The top of our cleaning robot has a fixed deck at z 569.5 mm. Please design the cover for its front part. It hides two 9 mm holes at x ±80, y -212, through which a driver reaches screws, so a technician must be able to lift it off without tools. Hands press on it with up to 100 N.

Datum: floor under the robot's centre, x left, y rear. The deck is 2.5 mm thick. Its outline is 183.5 mm to each side, with the front at y -225.5 and 99.5 mm corners. Four 4.3 mm holes for location lie at x ±95, y -195 and x ±110, y -100. Two magnets, 12 mm across, lie flush in the deck at x ±85, y -150; equal ones, 3 mm thick, go into the cover. Four screw heads, 7.6 mm across and 2.2 mm high, stand on the deck at x ±165, y -125 and -103; the cover must clear them.

Behind it a hinged lid begins at y -82, with its top at z 575. The two must look like one surface and keep at least 1.5 mm apart. One per robot, 2,000 a year.

The lid's height gives 5.5 mm from deck to top. A 2.5 mm plate leaves 3 mm underneath, exactly the magnets' thickness, so they are glued to its underside and meet their partners face to face.

It is moulded in ABS. A rim, 2.5 mm wide round the outside and 2 mm at the rear, rests on the deck. Five ribs, 1.4 mm thick and 60 mm apart, run fore and aft and reach down to the deck as well. A pressing hand therefore bends the strips between them only a little. With the inner three alone, the plate would span about 120 mm to the side rim, twice as far, with only a magnet under it. There 100 N from a palm would press it down by about 2 mm; it wouldn't break, but it would feel soft. The outer two, at x ±120 from y -200 to -92, halve that span. The sag goes with the span's square, so about 0.5 mm is left.

The magnets hold the cap down but don't place it. Four 4 mm pegs do that, with 0.15 mm of play all round. They pass through the deck and end in 1.5 mm cones that find the holes. Nothing latches, so the cap lifts straight off once the magnets let go. But neodymium magnets of this size hold with about 20 N a pair, and the rim stands only 0.5 mm beyond the deck, so on the rim alone fingers find no hold, and the cap would miss the need to come off without tools. A lip at the middle of the front edge, 56 mm long and 2.5 mm thick, therefore reaches 10 mm beyond the deck. In the first 15 mm below it the robot's front slopes forward by only 5 mm, so fingertips fit under. There they tip the cap about its rear edge, 149 mm away, while the magnets pull at only 66 mm, so 40 x 66 / 149 = 18 N frees it. A hand's 100 N on the lip's tip bends it to about 16 MPa, where ABS yields at about 40. Nor does it tip the cap: 100 x 10 = 1,000 N mm stands against the magnets' 40 x 75 = 3,000. The lip's underside is level with the rim's foot, so the mould still opens straight. The rear edge stops at y -83.6, 1.6 mm from the lid. The upper outer edge has a 1.2 mm radius.

The part in CadQuery (millimetres):

```python
"""Front cap."""

from math import cos, radians, sin, sqrt, tan
import cadquery as cq

FRONT_BOW, REAR_BOW = 800, 1500  # radii of the front and rear faces
SEAM_Y = -108
FRONT_TAPER = 1.5
REAR_TAPER = 0.7
THIN_WALL = 2.5
DRAFT = 1
TOP_Z, TOP_EDGE = 575, 5.5
TOP_HALF, TOP_FRONT_Y, TOP_REAR_Y, TOP_FRONT_CORNER, TOP_REAR_CORNER = 184, -226, 226, 100, 62
LID_FRONT_Y = -82
LID_GAP = 1.6
CAP_PEGS = ((-95, -195), (95, -195), (-110, -100), (110, -100))
LIP_HALF, LIP_Y = 28, -235.5  # finger lip: half its length, and its front edge
FAR = 700

DECK_TOP = TOP_Z - TOP_EDGE  # the deck's upper face
UNDER_TOP = TOP_Z - THIN_WALL + 0.5


def slope(angle):
    return tan(radians(angle))


def drafted(outline, length):
    """outline(z, inset) drawn up from the deck's upper face; its sides lean in by the draft."""
    sections = [outline(DECK_TOP, 0), outline(DECK_TOP + length, length * slope(DRAFT))]
    return cq.Workplane(obj=cq.Solid.makeLoft(sections, True))


def corner_centre(half, end_y, bow, r, taper):
    """The centre of a corner that joins an end face to the flank."""
    way, y = (1 if end_y > 0 else -1), end_y
    for _ in range(30):
        x = half - abs(y - SEAM_Y) * slope(taper) - r / cos(radians(taper))
        y = end_y - way * bow + way * sqrt((bow - r) ** 2 - x * x)
    return cq.Vector(x, y)


def corner(way, end_y, bow, r, taper, inset):
    """Start, middle and end of the right-hand corner arc, from the end face to the flank."""
    centre = corner_centre(TOP_HALF, end_y, bow, r, taper)
    to_end = (centre - cq.Vector(0, end_y - way * bow)).normalized()
    to_flank = cq.Vector(cos(radians(taper)), way * sin(radians(taper)))
    points = [centre + n.normalized() * (r - inset) for n in (to_end, to_end + to_flank, to_flank)]
    return [(p.x, p.y) for p in points]


def top_plan(z, inset=0):
    """The top's outline at a height: bowed ends, round corners, and flanks that taper from the seam."""
    front = corner(-1, TOP_FRONT_Y, FRONT_BOW, TOP_FRONT_CORNER, FRONT_TAPER, inset)
    rear = corner(1, TOP_REAR_Y, REAR_BOW, TOP_REAR_CORNER, REAR_TAPER, inset)
    (ax, ay), (bx, by) = front[2], rear[2]
    rise, fall = slope(FRONT_TAPER), -slope(REAR_TAPER)
    y = (bx - ax + rise * ay - fall * by) / (rise - fall)
    x = ax + rise * (y - ay)

    def left(p):
        return (-p[0], p[1])

    return (
        cq.Workplane("XY", origin=(0, 0, z))
        .moveTo(*left(front[0]))
        .threePointArc((0, TOP_FRONT_Y + inset), front[0])
        .threePointArc(front[1], front[2])
        .lineTo(x, y)
        .lineTo(bx, by)
        .threePointArc(rear[1], rear[0])
        .threePointArc((0, TOP_REAR_Y - inset), left(rear[0]))
        .threePointArc(left(rear[1]), left(rear[2]))
        .lineTo(-x, y)
        .lineTo(-ax, ay)
        .threePointArc(left(front[1]), left(front[0]))
        .close()
        .val()
    )


def lip_plan(z, inset=0):
    """The finger lip's outline at a height, with round front corners."""
    x, y, r = LIP_HALF - inset, LIP_Y + inset, 6 - inset
    return (
        cq.Workplane("XY", origin=(0, 0, z))
        .moveTo(-x, root)
        .lineTo(-x, y + r)
        .tangentArcPoint((-x + r, y), relative=False)
        .lineTo(x - r, y)
        .tangentArcPoint((x, y + r), relative=False)
        .lineTo(x, root)
        .close()
        .val()
    )


def span(y):
    """Everything in front of a seam, whose face leans forward by the draft."""
    height = 2 * TOP_EDGE
    return (
        cq.Workplane("YZ")
        .polyline([
            (-FAR, DECK_TOP),
            (y, DECK_TOP),
            (y - height * slope(DRAFT), DECK_TOP + height),
            (-FAR, DECK_TOP + height),
        ])
        .close()
        .extrude(FAR, both=True)
    )


def rib(x, y0, y1):
    height = UNDER_TOP - DECK_TOP
    lean = 2 * height * slope(0.6)
    return (
        cq.Workplane("XY", origin=(x, (y0 + y1) / 2, DECK_TOP))
        .rect(1.4 - lean, y1 - y0 - lean)
        .workplane(offset=height)
        .rect(1.4, y1 - y0)
        .loft(ruled=True)
    )


seam = LID_FRONT_Y - LID_GAP

# a plate with a rim
cap = drafted(top_plan, TOP_EDGE).faces(">Z").edges().fillet(1.2).intersect(span(seam))
pocket = drafted(lambda z, inset: top_plan(z, THIN_WALL + inset), TOP_EDGE - THIN_WALL)
cap = cap.cut(pocket.intersect(span(seam - 2)))

root = TOP_FRONT_Y + 2.2  # the lip grows out of the rim
cap = cap.union(drafted(lip_plan, THIN_WALL).faces(">Z").edges("not >Y").fillet(0.8))

for x in (-60, 0, 60):
    cap = cap.union(rib(x, TOP_FRONT_Y + 12, seam - 8))
for x in (-120, 120):  # shorter, to clear the round corners
    cap = cap.union(rib(x, TOP_FRONT_Y + 26, seam - 8))

peg = (
    cq.Workplane("XZ")
    .polyline([(0, 0), (2, 0), (2, -6), (1.4, -7.5), (0, -7.5)])
    .close()
    .revolve(360, (0, 0, 0), (0, 1, 0))
)
for x, y in CAP_PEGS:
    cap = cap.union(peg.translate((x, y, UNDER_TOP)))

result = cap
```
